Camera and lamp housings each have a curved sheet over them against sun and falling drips. I need the little stand that holds that sheet off the housing, 240 a year. It is fixed for good on top of a stainless tube, 120 mm in diameter for the camera and 104 mm for the lamp. The sheet is 1 mm stainless, and its underside at the crown is 22 mm above the tube. It curves with an inside radius of 72 mm or 64 mm. An M4 × 8 button screw comes down through it, and the sheet must come off for cleaning. Allow 100 N sideways for a knock. No hole may go into the tube, which is sealed.

Since the tube may not be pierced, the post is welded on, and so it is the same 304. It is a plain 10 mm rod with an M4 thread 9 mm deep in its top.

The length is 21.8 mm, not the full 22. Its end is flat, while the sheet above curves down on both sides, by up to 0.16 mm at the chamfered rim. The 0.2 mm keeps the rim from lifting the sheet off before the screw draws it down.

A knock of 100 N at the top gives 2.2 Nm at the foot, or 22 MPa, so the diameter comes from room for the thread. It is turned from bar, parted off, tapped, and polished together with the housing after welding.

CAD program (OpenSCAD, mm):

```openscad
// Shield post.

$fn = 96;

SHIELD_GAP = 22;
PITCH = 0.7;  // M4
height = SHIELD_GAP - 0.2;
diameter = 10;
edge = 0.5;
eps = 0.01;

// A hole down from the origin.
module hole(d, depth) {
    translate([0, 0, -depth])
        cylinder(d = d, h = depth + eps);
}

// A blind thread, drilled three pitches deeper.
module tapped(d, depth) {
    hole(d, depth);
    hole(d - PITCH, depth + 3 * PITCH);
}

// A turned post, chamfered at both ends.
module turned(d, h) {
    r = d / 2;
    rotate_extrude()
        polygon([
            [0, 0],
            [r - edge, 0],
            [r, edge],
            [r, h - edge],
            [r - edge, h],
            [0, h]
        ]);
}

module shield_post() {
    difference() {
        turned(diameter, height);
        translate([0, 0, height])
            tapped(4, 9);
    }
}

shield_post();
```
